- Four of these hold a small motor's plate above the floor of a robot link; 160 a year.
- Datum: the bottom of a round recess in the link, 11 mm across and 2 mm deep. The plate's underside is 55 mm above it.
- An M5 screw runs down through plate and spacer into the link and clamps with about 5 kN.
- In the plate the screw sits in a slot 5.5 mm wide, because the plate slides to tension a belt.
- Another belt passes 10 mm from the screw's axis.
- It moves with the arm, so mass counts. All four must be equally high, or the motor leans.

The screw does the holding; the spacer only has to take its clamp force and set the height. A plain tube does that: 6061-T6, turned from bar, drilled from each end and tumbled. Both ends are faced, because the 55 mm length is what keeps the plate level.

The outside is 10 mm. That drops into the 11 mm recess with 0.5 mm to spare all round, and it leaves 5 mm to the passing belt. It also bridges the plate's 5.5 mm slot with about 2 mm of metal on either side.

The bore is 5.5 mm for the M5. That leaves 0.25 mm round the screw, so it's the screw that keeps the foot in place while the plate is being slid. Under the plate's slot only about 24 mm² of the end face bears, so 5 kN presses there with about 210 MPa. That is still below this alloy's yield of about 275, at a third of steel's weight. Both ends are alike, so it can't go in upside down.

The part in OpenSCAD (millimetres):

```openscad
// Bridge spacer.

$fn = 96;

LINK_2_SEAT = 11;
LIFT_PLATE_Z = 66;

// A body about z from its half section of (r, z) corners.
module turned(section) {
    rotate_extrude() polygon(section);
}

function spacer_section(length) =
    [[2.75, 0], [4.7, 0], [5, 0.3], [5, length - 0.3], [4.7, length], [2.75, length]];

module bridge_spacer() {
    turned(spacer_section(LIFT_PLATE_Z - LINK_2_SEAT));
}

bridge_spacer();
```
